- Carries a camera that looks up and outward, and a junction box, beside the frame of a transport platform.
- Datum: the frame's side face, the middle between two wheels, and the floor.
- Frame threads: M8 at 168 mm to each side of the middle, 358 and 394 mm high.
- The camera's bracket hangs on a vertical face 214 mm out from the frame, by two M4 screws 64 mm apart and 518 mm high. It folds outward from that face at 550 mm.
- The junction box goes on the same face, with M5 screws 228 and 312 mm high.
- A floor sensor sits on the frame at the middle, below 200 mm, and must stay reachable. Moving wheel struts begin 250 mm to each side.
- Camera, bracket and box weigh about 1.5 kg together.
- Yearly quantity 60; dusty, with some splashing.

Camera and box need a tall, narrow face well out from the frame, while the frame's screws are at its mid-height and wide apart. One folded sheet can join the two.

I use 5 mm S235. The face is 100 mm wide and runs from 215 to 550 mm high. At mid-height a band 72 mm deep continues to both sides, folds back as two splayed legs, and folds again into feet with 9 mm holes. Legs and face form a trapezium, so its stiff corners must hold it against sideways shaking. The splay helps them: the face can sway only by turning as well, which bends the corners further than parallel legs would, leaning over together.

The feet end 188 mm from the middle, well clear of the struts. The legs are only as deep as the band, so the floor sensor below stays open to the hand.

The junction box's M5 threads are tapped into the sheet. The camera's two holes are 4.5 mm, for screws from behind into its bracket. A 22 mm hole sits between the two. The mast is powder coated.

CAD program (build123d, mm):

```python
"""Sensor mast. An upright plate on two splayed legs, in the middle of each side; drawn in its place on the platform: the frame's side face is at y = -556, outward is -y, and z = 0 is the floor."""

from build123d import *

CLEAR = {3: 3.2, 4: 4.5, 5: 5.5, 6: 6.6, 8: 9, 10: 11, 12: 13.5, 16: 17.5, 20: 22}
FRAME_Y = 556
ARM_SHEET = 5
BRACKET_SCREWS = 64
MAST_Y, MAST_HALF, MAST_Z, MAST_FOOT, MAST_FOOT_Z, MAST_SCREW_X, MAST_SCREW_Z = 770, 58, (215, 550), (140, 188), (340, 412), 168, (358, 394)
JUNCTION_Z = 270
CAMERA_SCREW_Z = 518


def shifted(points, amounts, closed):
    """A chain of lines, each moved to its left by its own amount."""
    ways = [(b - a).normalized() for a, b in zip(points, points[1:] + points[:closed])]
    lefts, moved = [Vector(-w.Y, w.X) * n for w, n in zip(ways, amounts)], []
    for k, point in enumerate(points):
        i, j = (k - 1, k) if closed else (max(k - 1, 0), min(k, len(ways) - 1))
        turn = ways[i].cross(ways[j]).Z
        moved.append(point + lefts[i] + (ways[i] * ((lefts[j] - lefts[i]).cross(ways[j]).Z / turn) if abs(turn) > 1e-9 else Vector()))
    return moved


def bend_radius(thick):
    return thick if thick < 3 else 1.5 * thick


def strip(plane, thick, *path):
    """Section of a bent sheet: path is one face, and the metal lies on its left."""
    face = [Vector(*p) for p in path]
    back = shifted(face, [thick] * len(face), False)
    with BuildSketch(plane) as section:
        Polygon(*face, *back[::-1], align=None)
        for k in range(1, len(face) - 1):
            left = (face[k] - face[k - 1]).cross(face[k + 1] - face[k]).Z > 0
            for spot, outer in ((face[k], left), (back[k], not left)):
                fillet(section.vertices().sort_by_distance(spot)[0], bend_radius(thick) + thick * outer)
    return section.sketch


MAST_HOLES = [(s * MAST_SCREW_X, z) for s in (-1, 1) for z in MAST_SCREW_Z]


def on_mast(x, z, out=0):
    return Pos(x, -MAST_Y - out, z) * Rot(90, 0, 0)


(near, far), (low, high) = MAST_FOOT, MAST_FOOT_Z
half = [(MAST_HALF + 8, -MAST_Y), (near, -FRAME_Y - ARM_SHEET), (far, -FRAME_Y - ARM_SHEET)]
with BuildPart() as part:
    extrude(Pos(0, 0, low) * strip(Plane.XY, ARM_SHEET, *[(-x, y) for x, y in half[::-1]], *half), amount=high - low)
    with BuildSketch(Plane.XZ.offset(MAST_Y)):
        with Locations((0, sum(MAST_Z) / 2)):
            RectangleRounded(2 * MAST_HALF - 16, MAST_Z[1] - MAST_Z[0], 6)
    extrude(amount=-ARM_SHEET)
    for d, places in ((CLEAR[8], [Pos(x, -FRAME_Y, z) * Rot(90, 0, 0) for x, z in MAST_HOLES]), (5, [on_mast(0, JUNCTION_Z + s * 42) for s in (-1, 1)]),
                      (CLEAR[4], [on_mast(s * BRACKET_SCREWS / 2, CAMERA_SCREW_Z) for s in (-1, 1)]), (22, [on_mast(0, 450)])):
        with Locations(*places):
            Hole(d / 2, 2 * ARM_SHEET)

result = part.part
```
